One end of a dispenser's moving bridge rolls along a 45 mm wide aluminium rail with a 10 mm slot in the middle of its top. Measured outward from that middle, two steel wheels, 30 mm across and 15 mm wide, run 5 mm above the rail on a line at 17 mm, and two counter rollers, 16 mm across, reach under the running surface from 39.4 in to 28.4 mm to stop the bridge from tipping. The plates that hold the counter rollers hang down beside the running surface, at 40 mm; wheels, rollers and plates may all wander 4 mm sideways. The bridge travels 1,950 mm, and its outermost rollers are 150 mm apart. A wheel presses with up to 430 N and a counter roller lifts with 200 N. The room is damp; 15 sets a year are built.

The counter rollers need an underside to run on, so the running surface must overhang the rail. Stainless flat bar, 44.45 x 5 mm, is set 13.5 mm off the rail's middle and reaches 13.2 mm past its side. Its outer edge, at 35.7 mm, clears the counter rollers' plates by 0.3 mm at their full wander.

Travel and roller spacing add up to 2,100 mm. The bar is 2,170 mm long and has no joint for a wheel to knock over.

Countersunk M5 screws every 150 mm go into the rail's slot. Their cones are 2.9 mm deep and leave 2.1 mm of the thickness, and the wheels run 3.8 mm beside them; at their full wander they just reach the cones' rims. A counter roller's 200 N acts 32 mm from the screws. If 50 mm of length shares it, less 11 mm for a screw's cone, the stress is 6,400/163 = 39 MPa.

Under a wheel the contact pressure is about 260 MPa. A counter roller presses harder, because the bar covers only 7.3 mm of its width, and 3.3 mm once it has wandered 4 mm outward: 345 and 510 MPa. Soft stainless steel, with a yield strength of 205 MPa, dents from about 370 MPa. The bar must therefore be ordered cold-finished, with a yield strength of at least 300 MPa, which bears 540 MPa. It needs no coating that rollers would wear off.

CAD program (CadQuery, mm):

```python
"""Track. Its origin is the middle of the bar's underside; +y points outward, and the rail's middle lies at y = -13.5."""

import cadquery as cq

EDGE_BREAK = 0.2  # on cut edges that a hand meets, where the piece is too long for the tumbler
TRACK_W = 44.45
TRACK_T = 5
TRACK_L = 2170
TRACK_PITCH = 150
TRACK_OUT = 13.5  # the track overhangs its member, and two counter rollers run under it
THREAD = {3: (0.5, 3.4, 5.5, 2.5), 4: (0.7, 4.5, 7, 3), 5: (0.8, 5.5, 8.5, 4), 6: (1, 6.6, 10, 5), 8: (1.25, 9, 13, 6)}


def spaced(length, pitch, margin=25):
    """Even places about the middle of a length."""
    count = int((length - 2 * margin) // pitch) + 1
    return [(k - (count - 1) / 2) * pitch for k in range(count)]


track = (
    cq.Workplane("XY")
    .box(TRACK_L, TRACK_W, TRACK_T, centered=(True, True, False))
    .faces("|X")
    .edges()
    .chamfer(EDGE_BREAK)
    .faces(">Z")
    .workplane(centerOption="ProjectedOrigin", origin=(0, 0, 0))
    .pushPoints([(u, -TRACK_OUT) for u in spaced(TRACK_L, TRACK_PITCH)])
    .cskHole(THREAD[5][1], 2.24 * 5 + 0.1, 90)
)

result = track
```
